Two 6001 ball bearings (12 x 28 x 8 mm) run on the 12 mm shaft of a drone motor, with 13 mm between their facing sides. A part is needed that keeps their inner rings apart while an M6 screw clamps the whole stack along the shaft with up to 10 kN. It turns with the shaft at up to 3,900 rpm. The inner rings are 17.1 mm across at their shoulders, and nothing may touch the seals or outer rings beyond that. Yearly need: 1,800.

This is a plain ring in compression. Its 13 mm length sets the distance between the inner rings, so that is the size to hold.

The outside is 16 mm, just inside the rings' 17.1 mm shoulders, so it can't rub on a seal. The bore is 12.2 mm: it slips over the shaft with 0.1 mm all round and leaves the centring to the bearings. That leaves 84 mm² of section, and 10 kN gives 119 MPa, under half the yield of 6061-T6. Steel would only add mass.

It is drilled and parted from bar in one set-up, then tumbled to take off burrs that would keep the rings from seating square.

The part in CadQuery (millimetres):

```python
"""Bearing spacer."""

import cadquery as cq

BEARING_W = 8
BEARING_Z = (57, 78)


def ring(d, bore, z0, z1):
    return cq.Workplane("XY", origin=(0, 0, z0)).circle(d / 2).circle(bore / 2).extrude(z1 - z0)


SPACER_SIZE = (16, 12.2, BEARING_Z[0] + BEARING_W, BEARING_Z[1])

result = ring(*SPACER_SIZE)
```
